- Body of a vacuum piston, 80 mm stroke, in a honed and chromed 120 mm bore. It also houses a valve pack.
- Datum: the flat landing face below, 118.8 mm across.
- Wall ports at 41 and 59 mm must stay below the seal.
- Seal 120 x 110 x 7 mm, held down by the crown above. Guide tape 9.7 x 2.5 mm, with 4 mm between its ends.
- Valve pack: flange face at 16 mm, 49 mm across, 49.5 mm high above it; a 29.9 mm pilot reaches 14 mm below. Four M5 screws on a 20 mm radius enter 7.5 mm.
- Crown: 89.85 mm spigot, 3 mm long; its 72 mm well hangs 18 mm below the cup's top. Four M5 screws on a 50 mm radius enter 10 mm.
- G1/8 check valve, 13 mm hexagon.
- Suction up to 1.15 kN. Air must not pass the screws.
- 200 a year.

The stack sets the height: 16 mm to the pack's face, 49.5 mm of pack, 0.5 mm of air and 18 mm of crown well make 84 mm. The seal then sits above 76.7 mm, clear of both ports.

The cup is turned from S235. Its weight helps it sink when the chain goes slack. Seal seat, guide groove and both bores are cut in one chucking, so the piston runs true.

The skirt is 118 mm, leaving 1 mm all round for air to reach the ports. The tape all but fills this room, so the air passes it through the 4 mm between its ends. The tape's groove has a 114.9 mm root, so tape and bore have slight play. A 90 mm bore leaves a rim for the crown's screws, which share the suction at 1150 / 4 = 288 N each.

The floor's screw holes are 11.2 mm deep in 14 mm of metal, so they stay airtight. A 2 mm relief underneath makes the cup land on its outer rim. The check valve stands 34 mm out, between pack and wall.

The part in build123d (millimetres):

```python
"""Piston cup."""

from build123d import *

G18 = (9.728, 0.907)
EDGE = 0.5  # broken edge and lead-in
CUP_D, CUP_H, CUP_BORE, CUP_FLOOR, CUP_RELIEF_D, CUP_RELIEF = 118, 84, 90, 16, 106, 2
SEAL_ROOT = 110
SEAL_ROOM = 7.3
BAND_ROOT, BAND_W, BAND_Z = 114.9, 10, 5  # for guide tape 9.7 x 2.5, with room for the bore's chrome
CROWN_SCREW_R = 50
CUP_DRILL = 15
FLOOR_DRILL = 11.2
CHECK_R = 34
VALVE_SCREW_R = 20
SEAT_PILOT_D = 30


def half_section(*corners):
    """The half section of a round piece through its (radius, z) corners; a third number chamfers that corner."""
    points = []
    for before, corner, after in zip(corners[-1:] + corners[:-1], corners, corners[1:] + corners[:1]):
        here = Vector(corner[:2])
        points += [here + (Vector(other[:2]) - here).normalized() * corner[2] for other in (before, after)] if len(corner) > 2 else [here]
    with BuildSketch(Plane.XZ) as section:
        with BuildLine():
            Polyline(*points, close=True)
        make_face()
    return section.sketch


def ring_of(radius, start=0):
    """Four places on a circle."""
    return [tuple(Vector(radius, 0).rotate(Axis.Z, start + 90 * k))[:2] for k in range(4)]


skirt, step = CUP_D / 2, CUP_H - SEAL_ROOM
with BuildPart() as part:
    revolve(half_section((SEAT_PILOT_D / 2, CUP_RELIEF, EDGE), (CUP_RELIEF_D / 2, CUP_RELIEF), (CUP_RELIEF_D / 2, 0), (skirt, 0, 1),
                         (skirt, BAND_Z), (BAND_ROOT / 2, BAND_Z), (BAND_ROOT / 2, BAND_Z + BAND_W), (skirt, BAND_Z + BAND_W),
                         (skirt, step, EDGE), (SEAL_ROOT / 2, step), (SEAL_ROOT / 2, CUP_H, EDGE), (CUP_BORE / 2, CUP_H, EDGE),
                         (CUP_BORE / 2, CUP_FLOOR), (SEAT_PILOT_D / 2, CUP_FLOOR, 1)))
    with Locations(Plane.XY.offset(CUP_H)), Locations(*ring_of(CROWN_SCREW_R)):
        Hole(2.5, CUP_DRILL)
    with Locations(Plane.XY.offset(CUP_FLOOR)):
        with Locations(*ring_of(VALVE_SCREW_R, 45)):
            Hole(2.5, FLOOR_DRILL)
        with Locations((CHECK_R, 0)):
            Hole(G18[0] / 2)

result = part.part
```
